Twenty half covers a year close the waist of a serving robot, two to each, meeting at its sides; people push the robot along here with about 50 N. With heights from the floor and radii from the upright axis, each half is fixed over a skirt whose outside falls from 165 mm radius at 650 mm to 146 mm at its top edge, 690 mm, and laps over a torso of 112.8 mm radius that begins at 800 mm. Three level M5 screws with 15 mm washers go through both into a steel ring, at 817 mm height, at the middle and 60 degrees to each side, and a soft seal on the torso rests on this cover's top edge at 830 mm to shed spilt drinks.

The cover has to bridge from a wide skirt to a narrow waist and fit closely on the skirt. I vacuum-form it in ABS over a pattern, so that the exact side is the inside, where it meets its neighbours. One forming serves front and rear.

It runs from 650 to 830 mm: 40 mm of overlap for the glue on the skirt, and 30 mm over the torso. The inside stands 0.2 mm off the skirt for the glue line. In between, the wall curves inward until it is upright at the screws, so they meet it squarely. The wall is 3 mm, and the steel ring behind the screws takes the hand's push.

The screw holes are 8 mm, which lets formed parts shift 1.5 mm each way; the 15 mm washers still cover them. Each half stops 0.15 mm short of the side plane, so that two painted edges don't rub.

CAD program (CadQuery, mm):

```python
"""Hip shell."""

import math
from itertools import pairwise
import cadquery as cq

SHELL = 3
BOND = 0.2  # glue line on the skirt; over the torso the gap is twice as wide
SEAM = 0.15  # from a half shell's edge to the middle
HIP_HEM = 650
HIP_TOP = 830
WAIST_R = 113
LOWER_OUTLINE = ((229, 10), (242, 30), (261, 72), (281, 140), (295, 215), (299, 275), (292, 350), (271, 428), (237, 507), (196, 590), (160, 660), (131, 722), (118, 756), (WAIST_R, 780), (WAIST_R, 850))
WAIST_SCREW_Z, WAIST_TURNS = 817, (-60, 0, 60)
WAIST_HOLE = 8


def evened(rows, count):
    """Rows at even steps, on curves that pass through the given ones and never overshoot them."""
    steps = [math.dist(a, b) for a, b in pairwise(rows)]
    rates = [[(v - u) / h for u, v in zip(a, b)] for (a, b), h in zip(pairwise(rows), steps)]
    slopes = [rates[0], *([2 * p * q / (p + q) if p * q > 0 else 0 for p, q in zip(a, b)] for a, b in pairwise(rates)), rates[-1]]
    out = []
    for i in range(count):
        s, k = i * sum(steps) / (count - 1), 0
        while k < len(steps) - 1 and s > steps[k]:
            s, k = s - steps[k], k + 1
        t, h = s / steps[k], steps[k]
        out.append(tuple((1 + 2 * t) * (1 - t) ** 2 * a + t * (1 - t) ** 2 * h * p + t * t * (3 - 2 * t) * b + t * t * (t - 1) * h * q
                         for a, b, p, q in zip(rows[k], rows[k + 1], slopes[k], slopes[k + 1])))
    return out


def outline_points(outline, grow=0.0, count=36):
    """Points (radius, z) of a turned outline, moved outward by grow."""
    points = [cq.Vector(*p) for p in evened(outline, count)]
    ways = [(points[min(k + 1, count - 1)] - points[max(k - 1, 0)]).normalized() for k in range(count)]
    return [(p.x + grow * w.y, p.y - grow * w.x) for p, w in zip(points, ways)]


def lower_wall(inner, outer):
    """A wall between two offsets of the turned outline of skirt and hips."""
    inside, outside = outline_points(LOWER_OUTLINE, inner), outline_points(LOWER_OUTLINE, outer)
    return (
        cq.Workplane("XZ")
        .spline(inside)
        .lineTo(*outside[-1])
        .spline(outside[::-1])
        .close()
        .revolve(360, (0, 0), (0, 1))
    )


# the robot faces -y and its left is +x
front = (
    cq.Workplane("XY")
    .box(800, 400 - SEAM, HIP_TOP - HIP_HEM, centered=(True, False, False))
    .translate((0, -400, HIP_HEM))
)
part = lower_wall(BOND, BOND + SHELL).intersect(front)

waist_hole = (
    cq.Workplane("XZ", origin=(0, -WAIST_R - BOND - SHELL, WAIST_SCREW_Z))
    .circle(WAIST_HOLE / 2)
    .extrude(3 * SHELL, both=True)
)
for turn in WAIST_TURNS:
    part = part.cut(waist_hole.rotate((0, 0, 0), (0, 0, 1), turn))

result = part
```
